Two equal parts, one above the other at 80 mm centres, join a castor's kingpin sleeve to a flat upright plate. The sleeve is 60 mm outside and vertical. The plate is 120 mm wide, and its near face is 63 mm from the sleeve's axis. Between them, 47 mm from the axis toward the plate, an M12 jack screw runs vertically and must turn freely.

The wheel pushes up with 4 kN, 150 mm from the sleeve's axis. It trails on the side away from the plate on the two outer castors, and alongside the plate on the two inner ones; all four swivel in turns. With the wheel away from the plate, one part is pulled from the plate and the other pressed to it. With the wheel to the side, the two are also pushed opposite ways along the plate. Everything is welded and works in mud. There are four castors on a machine and forty machines a year, so 320 pieces.

With the wheel away from the plate, its moment about the plate's face is 4 kN × (150 + 63) mm = 852 N m. Over 80 mm between the two ribs, that is a pull or push of 10.7 kN in each. It lies in the rib's own plane, so flat plate set level is right: 8 mm S355, laser-cut.

With the wheel to the side, 4 kN × 150 mm = 600 N m pushes each rib along the plate with 7.5 kN, again in its own plane. At the foot that is at most 7.5 kN × 63 mm = 473 N m, or 33 MPa, and the pull, now 3.2 kN, adds 4 MPa. The wheel's 4 kN itself acts across the ribs, 2 kN on each. Over the 33 mm between sleeve and plate, with both ends held, it bends each rib by 33 N m, or 30 MPa at the foot. Together that is some 67 MPa, far below the steel's 355 MPa.

The sleeve passes through a 60.3 mm hole and can be welded all round. The outline has a 42 mm radius about it, which leaves some 12 mm of steel on each side. If those two strips carried the whole pull, they would see about 56 MPa.

Straight flanks widen to a 104 mm foot, inside the plate's 120 mm, so there is room for the weld at its ends. A 13.5 mm hole lets the jack screw through without touching. About 10 mm of steel is left between it and the sleeve, and 9 mm to the foot. The rib is powder coated after welding.

The model, in build123d:

```python
"""Slider rib."""

import math
from build123d import *

CLEAR = {3: 3.4, 4: 4.5, 5: 5.5, 6: 6.6, 8: 9, 10: 11, 12: 13.5}
KING_SLEEVE_D = 60
SLIDER = (120, 205, 15)
KINGPIN_OFFSET = 78
RIB_T = 8
RIB_R = 42
JACK_Y = -47
UP = (0, 0, 1)
STANDING = (Align.CENTER, Align.CENTER, Align.MIN)


def boss(diameter, spots, way, length, mode=Mode.ADD):
    with Locations(*[Plane(spot, z_dir=way) for spot in spots]):
        Cylinder(diameter / 2, length, align=STANDING, mode=mode)


def drill(diameter, spots, way, depth):
    boss(diameter, spots, way, depth, Mode.SUBTRACT)


def eye_outline(radius, left, right):
    """A lug: round about the origin, with straight flanks down to the two ends of its foot."""
    def touch(point, side):
        turn = math.atan2(point[1], point[0]) + side * math.acos(radius / math.hypot(*point))
        return radius * math.cos(turn), radius * math.sin(turn)

    with BuildSketch() as outline:
        with BuildLine():
            Polyline(touch(left, -1), left, right, touch(right, 1))
            ThreePointArc(touch(right, 1), (0, radius), touch(left, -1))
        make_face()
    return outline.sketch


reach = SLIDER[2] - KINGPIN_OFFSET
with BuildPart() as rib:
    extrude(eye_outline(RIB_R, (-52, reach), (52, reach)), amount=RIB_T)
    drill(KING_SLEEVE_D + 0.3, [(0, 0, 0)], UP, RIB_T)
    drill(CLEAR[12], [(0, JACK_Y, 0)], UP, RIB_T)

result = rib.part
```
